The telescopic shank of a walking exoskeleton has an aluminium tube of 25 mm outside that slides in one of 28 mm bore, and something must fill the gap so that it neither rattles nor scrapes. From the outer tube's mouth, where a clamp narrows the opening to 25 mm, the bore is free for 111 mm down to a fixed plug; the inner tube's end stands 30 to 110 mm below the mouth, and at the longest setting it tips sideways with up to 30 N m. Settings change only between wearers, indoors and without grease, and 80 pieces are needed a year for 40 shanks.

Dry sliding on aluminium, with rare movement, suits acetal. The liner is a plain sleeve turned from acetal tube, 27.8 mm outside and 25.2 mm inside. That leaves 0.2 mm of play on each diameter.

It lines the whole depth, because the inner tube's end may stop anywhere between 30 and 110 mm. Two sleeves of 55.3 mm lie end to end and leave 0.4 mm of the 111 mm free. With a wall of only 1.3 mm, a half-length sleeve is easier to bore true than one of 110 mm.

Nothing fastens them: the plug below and the narrower clamp above shut them in.

At the longest setting 30 N m over some 30 mm press with 1 kN. On the last 10 mm of the tube that is 1,000 / (25 × 10) = 4 MPa, little for acetal.

CAD program (CadQuery, mm):

```python
"""Shank liner."""

import cadquery as cq

SHANK = 372
SHANK_COLLAR = 216
LINER_D = 27.8
LINER_WALL = 1.3
LINER_PLAY = 0.4
ANKLE_SPIGOT = 20
EYE_SHOULDER = 25

LINER_LENGTH = (SHANK - EYE_SHOULDER - ANKLE_SPIGOT - SHANK_COLLAR - LINER_PLAY) / 2

result = (
    cq.Workplane("XY")
    .circle(LINER_D / 2)
    .circle(LINER_D / 2 - LINER_WALL)
    .extrude(LINER_LENGTH)
)
```
